The cap joins the turning parts of an outrunner motor and drives the propeller. Heights are from the motor's mounting face, all on one axis.

- Steel ring: 44.5 mm bore, 48 mm outside, top at 28.
- Fourteen magnets in the ring, 8 mm wide and 1.5 mm thick, from 10 to 25. They must be evenly spaced when glued.
- Fixed stator: 41 mm across, top at 25; its coils reach 27.
- Shaft: collar of 8.6 mm with its top at 25, then a 7.03 mm seat up to 32.5.
- Propeller: hub 22 mm across, underside at 33, pressed down by an M6 nut.

Torque peaks at 1.3 N m and thrust at 50 N, at 10,000 rpm. The copper needs cooling air. Dry weather, with dust. 4,000 a year.

Ring, shaft and propeller must run true to one another, so seat, bore and spigot are turned in one chucking, from 7075 aluminium. Windows, grooves and magnet slots are milled afterwards.

The 7 mm bore is pressed on the shaft with 0.03 mm of interference and rests on its collar. A 44.47 mm spigot is glued into the ring. It ends in a comb whose 8.1 mm slots set the magnets' pitch, so no jig is needed. Its 42 mm bore clears the stator by 0.5 mm, and the roof at 28 clears the coils by 1 mm.

Five spokes, 5 mm wide, leave windows for air. At the rim, 1.3 N m puts 1.3 / 0.0208 / 5 = 12.5 N on each spoke, which is little.

Ten radial grooves, 0.3 mm deep, roughen the 21 mm seat. The nut presses the plastic hub into them, so the torque goes from cap to hub and not through the shaft.

The part in build123d (millimetres):

```python
"""Bell cap."""

from build123d import *

LEAD_IN = 0.3
STATOR_D = 41
STATOR_H = 15
STATOR_Z = 10
MAGNETS, MAGNET_W, MAGNET_T, AIR_GAP = 14, 8, 1.5, 0.25
BELL_D, RING_Z, RING_H = 48, 7.5, 20.5
RING_BORE = STATOR_D + 2 * (AIR_GAP + MAGNET_T)
CAP_Z = RING_Z + RING_H
SPIGOT_Z, SPIGOT_D, SPIGOT_BORE = STATOR_Z + STATOR_H, RING_BORE - 0.03, 42  # bonded into the ring
COMB_H, COMB_SLOT = 3, MAGNET_W + 0.1  # the spigot ends in teeth that set the magnets' pitch
COMB_Z = SPIGOT_Z - COMB_H
CAP_HUB_D, CAP_BORE = 12, 7
PROP_Z = 33
CAP_CROWN = [(BELL_D / 2, 28.5), (22, 30.2), (11, 32.5), (10.5, PROP_Z)]  # radius, height
SPOKES, SPOKE_W, WINDOW_RS, WINDOW_FILLET, WINDOW_BEVEL = 5, 5, (12, 20.8), 1.6, 0.8
GRIPS, GRIP_R, GRIP_W, GRIP_DEPTH = 10, 5.5, 1.5, 0.3  # radial grooves, into which the nut presses the propeller's hub


def section(points):
    """A half section (radius, height), to be revolved about z."""
    with BuildSketch(Plane.XZ) as face:
        Polygon(*points, align=None)
    return face.sketch


def windows(radii, rib, count, corner):
    """The openings in a ring between straight ribs."""
    with BuildSketch() as face:
        Circle(radii[1])
        Circle(radii[0], mode=Mode.SUBTRACT)
        with PolarLocations(radii[1], count):
            Rectangle(2 * radii[1], rib, mode=Mode.SUBTRACT)
        fillet(face.vertices(), corner)
    return face.sketch


bore, hub, spigot, slot, c = CAP_BORE / 2, CAP_HUB_D / 2, SPIGOT_D / 2, COMB_SLOT / 2, LEAD_IN
profile = section([(bore + c, SPIGOT_Z), (hub, SPIGOT_Z), (hub, CAP_Z), (SPIGOT_BORE / 2, CAP_Z), (SPIGOT_BORE / 2, COMB_Z), (spigot - c, COMB_Z),
                   (spigot, COMB_Z + c), (spigot, CAP_Z), (BELL_D / 2, CAP_Z), *CAP_CROWN, (bore, PROP_Z), (bore, SPIGOT_Z + c)])
openings = windows(WINDOW_RS, SPOKE_W, SPOKES, WINDOW_FILLET)
with BuildSketch(Plane.YZ.offset(SPIGOT_BORE / 2 - 1)) as pocket:  # for a magnet's end, with a lead-in
    Polygon((slot + c, COMB_Z), (slot, COMB_Z + c), (slot, SPIGOT_Z), (-slot, SPIGOT_Z), (-slot, COMB_Z + c), (-slot - c, COMB_Z), align=None)
with BuildPart() as cap:
    revolve(profile, Axis.Z)
    extrude(openings, PROP_Z, mode=Mode.SUBTRACT)
    crown = max(cap.faces().filter_by(GeomType.CONE), key=lambda face: len(face.inner_wires()))
    chamfer(crown.inner_wires().edges(), WINDOW_BEVEL)
    gap = extrude(pocket.sketch, BELL_D / 2 - SPIGOT_BORE / 2, mode=Mode.PRIVATE)
    with PolarLocations(0, MAGNETS):
        add(gap, mode=Mode.SUBTRACT)
    with BuildSketch(Plane.XY.offset(PROP_Z)), PolarLocations((GRIP_R + WINDOW_RS[0]) / 2, GRIPS):
        SlotCenterToCenter(WINDOW_RS[0] - GRIP_R, GRIP_W)
    extrude(amount=-GRIP_DEPTH, mode=Mode.SUBTRACT)

result = cap.part
```
